- The grip by which a user pulls a loaded dishwasher rack out and lifts it when empty.
- It is fixed to three horizontal 4 mm front rails, whose rear faces are in one plane. Heights of their axes, from the top one: 0, -17 and -39 mm.
- Posts of 3.5 mm wire stand behind the same rails at x = -85, -13 and 111 mm from mid-width, and end 3.5 mm above the top rail's axis.
- Four fingers must pass between grip and top rail.
- Pull: 50 N toward the user, at the middle of the grip.
- Wet hands, alkaline water at 75 °C.
- 200,000 a year.

A hoop of bent wire gives a grip with no joint in it. I place its legs at x = ±72.5, which leaves 141 mm between them for the hand and misses the nearest post by almost 9 mm. The bar's axis is 54.5 mm above the top rail, so 50 mm stay open once both are coated.

Each leg takes 25 N at that height: 25 × 54.5 = 1,360 N mm where it passes the top rail. S355 wire of 4 mm bears 217 MPa there; 3 mm would need 514 MPa and bend. The legs go behind the rails, so a pull presses them against the top one, where the force is greatest. They cross all three rails and end 5.5 mm below the lowest, clear of its weld.

The corners have a 10 mm radius. The hoop is welded on before the basket is coated, with its ends chamfered.

The part in CadQuery (millimetres):

```python
"""Handle. Its heights count from the floor under the rack; the top rail's axis is at z = 167.5."""

import cadquery as cq

THICK = 4.0
CORNER = 10  # centre-line radius of the two bends
END_CHAMFER = 0.6  # lets the coat cover a cut end
HANDLE_X, HANDLE_FOOT, HANDLE_TOP = 72.5, 123, 222

centre = (
    cq.Workplane("XZ")
    .moveTo(HANDLE_X, HANDLE_FOOT)
    .lineTo(HANDLE_X, HANDLE_TOP - CORNER)
    .tangentArcPoint((-CORNER, CORNER), relative=True)
    .lineTo(CORNER - HANDLE_X, HANDLE_TOP)
    .tangentArcPoint((-CORNER, -CORNER), relative=True)
    .lineTo(-HANDLE_X, HANDLE_FOOT)
)

wire = (
    cq.Workplane("XY", origin=(HANDLE_X, 0, HANDLE_FOOT))
    .circle(THICK / 2)
    .sweep(centre)
    .faces("<Z")
    .edges()
    .chamfer(END_CHAMFER)
)

result = wire
```
